A servo motor's stator is a ring of twelve separate teeth, each wound before the ring is closed. Design the sheet that the teeth are stacked from. x runs out along the tooth from the motor's axis.
- Ring: 86 mm outside, to fit its housing; 51.4 mm inside, round a 50 mm rotor; stack 80 mm long.
- Neighbouring teeth must locate each other as they close up sideways.
- The coil needs a slot from x = 27.2 to 37.6 mm and at least 6 mm wide at its outer end, on each side of the tooth.
- Insulators peg into each end: pegs of 1.2 mm at x = 27.1 and 37.8, and of 1.5 mm at x = 40.8.
- A 2 mm key, 7.5° off the tooth's middle, reaches in to radius 42.
- Ten poles at 3000 rpm, so 250 Hz.
- Nearly four million sheets a year.

At millions a year only a progressive die makes sense. The strip is M400-50A with bonding varnish, 0.5 mm thick, so a tooth takes 160 sheets. Thinner sheet would lose less at 250 Hz but needs more strokes.

The tooth is 7 mm wide. Its flux splits in two at the yoke, which therefore needs 3.5 mm; it has 4.1 mm at the seams, and 3.9 mm under the key's notch. The shoe spreads to 12.5° each side, which leaves a mouth of 2.2 mm at the bore between neighbours.

One seam has a half-round tongue of 2.2 mm, the other a groove of 2.24 mm. They slide together sideways and then hold the teeth in line. The peg holes have 0.15 mm of play. They lie where the tooth widens into shoe and yoke, or in the yoke itself. Even so, the two smaller ones each leave only 5.8 mm of its 7 mm. That lifts the flux density there from about 1.5 to 1.8 T, but only over a millimetre or so, which costs little flux.

The part in build123d (millimetres):

```python
"""Stator lamination."""

import math
from build123d import *

TEETH = 12
TOOTH_ANGLE = 360 / TEETH
STATOR_D, STATOR_BORE = 86, 51.4
SHEET = 0.5
TOOTH_W = 7
YOKE_X, SHOE_X = 37.6, 27.2  # the slot's outer and inner wall
SHOE_ANGLE, SHOE_L, SHOE_TIP_ANGLE = 30, 2.5, 12.5
SLOT_R = 0.55
TONGUE_D, TONGUE_PLAY = 2.2, 0.04
STATOR_KEY = 2
STATOR_KEY_ANGLE = 7.5
NOTCH_PLAY = 0.04
PEG_PLAY = 0.15
CAP_PEG_D, CAP_PEGS_X = 1.2, (27.1, 37.8)
RING_PEG_D, RING_PEG_R = 1.5, 40.8


def polar(r, angle):
    return r * math.cos(math.radians(angle)), r * math.sin(math.radians(angle))


def turned_by(point, angle):
    return polar(math.hypot(*point), math.degrees(math.atan2(point[1], point[0])) + angle)


def outline(corners, plane=Plane.XZ):
    """A sketch through corners (x, y), or (x, y, radius) where they are rounded."""
    with BuildSketch() as sketch:
        Polygon(*[corner[:2] for corner in corners], align=None)
        for x, y, radius in (corner for corner in corners if len(corner) == 3):
            fillet(sketch.vertices().sort_by_distance((x, y, 0))[0], radius)
    return plane * sketch.sketch


def on_shoe(along, off=0):
    """A point along the back of the shoe from the tooth's flank, and off it into the slot."""
    x, y = turned_by((off, along), SHOE_ANGLE)
    return SHOE_X + x, TOOTH_W / 2 + y


def beside_middle(x, off):
    """The point at x that lies off the middle line of the slot."""
    half = math.radians(TOOTH_ANGLE / 2)
    return x, x * math.tan(half) - off / math.cos(half)


def mirrored(corners):
    """Corners on one side of the x axis, and back along the other."""
    return [*corners, *[(x, -y, *radius) for x, y, *radius in reversed(corners)]]


LAMINATION_HOLES = [*((x, CAP_PEG_D + PEG_PLAY) for x in CAP_PEGS_X), (RING_PEG_R, RING_PEG_D + PEG_PLAY)]

half, beyond = TOOTH_ANGLE / 2, STATOR_D / 2 + 5
flank = [polar(beyond, half), beside_middle(YOKE_X, 0), (YOKE_X, TOOTH_W / 2, SLOT_R), (SHOE_X, TOOTH_W / 2, SLOT_R), on_shoe(SHOE_L), polar(STATOR_BORE / 2, SHOE_TIP_ANGLE)]
with BuildPart() as lamination:
    with BuildSketch():
        add(outline(mirrored(flank), Plane.XY))
        Circle(STATOR_D / 2, mode=Mode.INTERSECT)
        Circle(STATOR_BORE / 2, mode=Mode.SUBTRACT)
        with Locations(polar(RING_PEG_R, half)):
            Circle(TONGUE_D / 2)
        with Locations(polar(RING_PEG_R, -half)):
            Circle((TONGUE_D + TONGUE_PLAY) / 2, mode=Mode.SUBTRACT)
        with PolarLocations(STATOR_D / 2, 1, STATOR_KEY_ANGLE):
            Rectangle(STATOR_KEY, STATOR_KEY + NOTCH_PLAY, mode=Mode.SUBTRACT)
        for x, d in LAMINATION_HOLES:
            with Locations((x, 0)):
                Circle(d / 2, mode=Mode.SUBTRACT)
    extrude(amount=SHEET)

result = lamination.part
```
